Wanted: the nut that holds a pair of preloaded bearings on the stainless spindle of a water cannon's swivel. There are two swivels per robot, so 240 a year.

The nut turns in a fixed socket; height 0 is the face of this socket on which the swivel's case sits. The spindle's thread is M78 x 1.5, usable from -2 to 4 mm. The lower bearing's inner ring, 80 mm bore and 86.4 mm outside, starts at 6 mm; the nut must press on this ring and on nothing else of the bearing. The socket's bore is 92 mm, with its floor at -7.5 mm; a collar inside the case carries it on up to 6 mm.

Water that leaks past the main seal collects below the nut and runs out at -4.5 mm. It must not climb past the nut into the bearings; an O-ring 87 x 2.5 is available for this.

Allow for 20 kN of axial load, which covers water thrust and the jet's tilting moment. The nut is tightened from below before the spindle goes into its socket.

A stainless nut on a stainless thread tends to seize under load, so this one is phosphor bronze, which also stands the damp. It is turned and threaded from hollow bar.

The nut is 9 mm high, from -3 to 6 mm, and engages the 6 mm of usable thread. Taking half of that cylinder as metal, 20 kN shears it at 27 MPa.

Its top 1.5 mm is stepped down to 86 mm. Only this ring presses on the bearing's inner ring; the wider body stays clear of the rest.

Below the step the body is 91.7 mm across, 0.15 mm from the socket's wall. A groove with an 88 mm floor holds the O-ring there, squeezed by a fifth, and keeps leakage on its way out.

There is no room for a hexagon within the bore. Six holes of 3 mm, 4 mm deep, on an 83 mm circle in the lower face take a spanner with six pins instead. To keep the rings clamped under 20 kN the nut needs some 210 N m, at a friction of 0.12, and the pins then press on the bronze at 70 MPa. With only two holes of 2.5 mm, 2.5 mm deep, it would be 400 MPa, more than the bronze bears. The circle leaves 1 mm of metal toward both the thread and the O-ring's groove.

Nothing in the nut's form keeps it from working loose, and the O-ring does not close the thread. The thread is therefore set in threadlocker, which holds the nut and keeps leakage from creeping up inside it.

The part in build123d (millimetres):

```python
"""Spindle nut. Clamps gear and inner rings on the spindle, which preloads the matched pair, and carries the guard seal. Its thread is set in threadlocker."""

import math
from build123d import *

UNDER = (Align.CENTER, Align.CENTER, Align.MAX)


def polar(r, angle):
    return r * math.cos(math.radians(angle)), r * math.sin(math.radians(angle))


def ring_of(r, count, start=0):
    return [polar(r, start + 360 * k / count) for k in range(count)]


def half(*corners):
    """The half section of a turned piece, on XZ, from corners (diameter, z) or (diameter, z, chamfer)."""
    points, broken = [Vector(c[0] / 2, 0, c[1]) for c in corners], []
    for k, (p, corner) in enumerate(zip(points, corners)):
        sides = (points[k - 1], points[(k + 1) % len(points)])
        broken += [p + (q - p).normalized() * corner[2] for q in sides] if corner[2:] else [p]
    return Face(Wire.make_polygon(broken))


def holes(places, d, depth=None):
    """Holes along -z of each place: right through, or to a depth."""
    with Locations(*places):
        if depth:
            Cylinder(d / 2, depth, align=UNDER, mode=Mode.SUBTRACT)
        else:
            Hole(d / 2)


def on_top(points, z):
    return [Pos(x, y, z) for x, y in points]


def square_groove(d, floor, z, width):
    """Corners of a groove centred at z, in rising z."""
    return [(d, z - width / 2), (floor, z - width / 2), (floor, z + width / 2), (d, z + width / 2)]


def ring_groove(d, z, cord):
    """An O-ring's groove, for a fifth of squeeze."""
    return square_groove(d, round(d) - 1.6 * cord, z, 1.26 * cord)


SWIVEL_BEARING = 6
GUARD_SEAL = 0.5
SPINDLE_THREAD, NUT_FOOT, NUT_ROOM, NUT_PINS = (78, 1.5), -3, 92, ring_of(41.5, 6)

m, d = SPINDLE_THREAD[0], NUT_ROOM - 0.3
with BuildPart() as nut:
    revolve(half((m, NUT_FOOT), (d, NUT_FOOT, 0.5), *ring_groove(d, GUARD_SEAL, 2.5), (d, SWIVEL_BEARING - 1.5), (86, SWIVEL_BEARING - 1.5), (86, SWIVEL_BEARING),
                 (m, SWIVEL_BEARING)), Axis.Z)
    holes([p * Rot(180, 0, 0) for p in on_top(NUT_PINS, NUT_FOOT)], 3, 4)  # for a spanner with six pins

result = nut.part
```
